On a 285 kg tracked mower, this beam carries the left track's wheels outboard of the chassis; 500 are needed a year. Measured forward from the machine's middle, left from its centre line and up from the turf, it joins a side plate whose outer face is at y 412 and whose foot runs from x −300 to 342, and holds the outer ends of three axles with M12 bolts at x −348, z 90; x 8, z 78; and x 318 to 373 (adjustable), z 90. A rail welded under its top at y 469 to 474 holds their inner ends, and four gussets 4.76 thick brace it to the plate from above, at x −225 and 160 (112 high) and at x −118 and 10 (180 high). The wheels are 30 wide about y 500, with radii of 62, 50 and 62 and hubs 36 wide and 60 across, and the front one's fork has a 29 wide tongue that stands up past z 121 anywhere from x 225 to 290. Four M10 bolts for track guides pass at x −226, −136, 116 and 206, z 79, the track's horns reach 25 either side of y 500 and up to z 50, and one track may have to carry the whole machine while its drive, with 260 N m at a radius of 96 mm, pulls it up from the rear wheel with 2,708 N, at 65 degrees to the ground.

The beam has to reach out over the wheels and come down outside them, so I make it an angle: one laser-cut S355 blank, 4.76 mm thick, with one bend of 5 mm inside radius. The top runs at z 121 from the side plate to y 531. Its worst load is the machine's 2,796 N and the 2,449 N with which the track's pull lifts the rear wheel, together 5,245 N at 88 mm from the plate. Spread evenly over the plate's 642 mm, that gives 190 MPa at the weld, and S355 yields at 355. The wheels don't spread it evenly, so the weld needs the gussets: a short one alone, with 105 mm of its edge on the plate, would take the whole 461,560 N mm there at 53 MPa.

The upright web's inner face is at y 526.2, which leaves 1.2 mm beside the horns. Its lower edge at z 56 stays 6 mm above their tips. It has two 13 mm axle holes, a 13 mm slot with 55 mm of travel, and four 11 mm holes.

The wheels are taller than the beam, so the top has windows: 38 mm wide at the end wheels, 32.5 at the middle one and 32 for the tongue. They end only 2.2 to 5.2 mm short of the bend, and beside an open window the die would have too little to fold against. So they must be cut after bending, not in the blank, and their edges broken by hand. Cut edges are broken by 0.25 mm, though the program draws this only on the web's outline, the slot and the windows.

CAD program (CadQuery, mm):

```python
"""Track beam left."""

import cadquery as cq

PLATE = 4.76
PLATE_R = 5
EDGE_BREAK = 0.25  # large blanks are brushed on both faces before they are bent
CLEAR = {3: 3.4, 4: 4.8, 5: 5.8, 6: 7, 8: 9, 10: 11, 12: 13}  # screw clearance holes
SIDES = (1, -1)  # the two ways from a middle
TRACK_Y = 500
IDLER_X, IDLER_Z, ROLLER_X, ROLLER_Z = 348, 90, 8, 78
AXLES = [(-IDLER_X, IDLER_Z), (ROLLER_X, ROLLER_Z), (IDLER_X, IDLER_Z)]
RIM_W = 30
TAKE_UP, SPARE_TAKE_UP = 30, 25  # back to fit the track, and on as it wears
BEAM_TOP, BEAM_LOW, RAIL_Y, BEAM_X, RAIL_NOSE_X = 121, 56, 31, (-335, 360), IDLER_X + SPARE_TAKE_UP + 19
SKID_X = (-181, 161)
SKID_Z = 79
SKID_PITCH = 90
FORK_X = 255
HALF = 412


def flared(length, width, radius, t, edge):
    """What an opening takes out of a sheet that lies under z = 0, with both its edges broken by edge."""
    opening = cq.Sketch().rect(length, width).vertices().fillet(radius)
    wide = cq.Sketch().rect(length + 4 * edge, width + 4 * edge).vertices().fillet(radius + 2 * edge)
    slug = cq.Workplane("XY", origin=(0, 0, -2 * t)).placeSketch(opening).extrude(3 * t)
    flare = cq.Workplane("XY", origin=(0, 0, -t - edge)).placeSketch(wide).extrude(2 * edge, taper=45)
    return slug.union(flare).union(flare.mirror("XY", (0, 0, -t / 2)))


def make_track_beam_left(edge=EDGE_BREAK):
    outer, flat_top = TRACK_Y + RAIL_Y, BEAM_TOP - PLATE - PLATE_R
    tail_x = -IDLER_X - 27
    bend_y = outer - PLATE - PLATE_R

    # the rail; the front axle's hole is a slot
    rail = (
        cq.Workplane("XZ", origin=(0, outer, 0))
        .moveTo((tail_x + RAIL_NOSE_X) / 2, (BEAM_LOW + flat_top) / 2)
        .rect(RAIL_NOSE_X - tail_x, flat_top - BEAM_LOW)
        .extrude(PLATE)
        .edges("|Y")
        .fillet(22)
        .moveTo(IDLER_X + (SPARE_TAKE_UP - TAKE_UP) / 2, IDLER_Z)
        .slot2D(TAKE_UP + SPARE_TAKE_UP + CLEAR[12], CLEAR[12])
        .cutThruAll()
        .faces("|Y")
        .edges()
        .chamfer(edge)
        .pushPoints(AXLES[:2])
        .circle(CLEAR[12] / 2)
        .cutThruAll()
        .pushPoints([(x + side * SKID_PITCH / 2, SKID_Z) for x in SKID_X for side in SIDES])
        .circle(CLEAR[10] / 2)
        .cutThruAll()
    )

    # the bend and the top
    top = (
        cq.Workplane("YZ", origin=(BEAM_X[0], 0, 0))
        .moveTo(outer, flat_top - 2)
        .lineTo(outer, flat_top)
        .tangentArcPoint((bend_y, BEAM_TOP), relative=False)
        .lineTo(HALF, BEAM_TOP)
        .lineTo(HALF, BEAM_TOP - PLATE)
        .lineTo(bend_y, BEAM_TOP - PLATE)
        .tangentArcPoint((outer - PLATE, flat_top), relative=False)
        .lineTo(outer - PLATE, flat_top - 2)
        .close()
        .extrude(BEAM_X[1] - BEAM_X[0])
    )
    beam = rail.union(top)

    windows = (
        (BEAM_X[0] - 9, -245, 38),
        (ROLLER_X - 52, ROLLER_X + 52, RIM_W + 2.5),
        (FORK_X - TAKE_UP - 2, 300, 32),
        (290, BEAM_X[1] + 9, 38),
    )
    for x0, x1, width in windows:  # the wheels and the fork's tongue stand up through the top
        slug = flared(x1 - x0, width, 2, PLATE, edge)
        beam = beam.cut(slug.translate(((x0 + x1) / 2, TRACK_Y, BEAM_TOP)))
    return beam


result = make_track_beam_left()
```
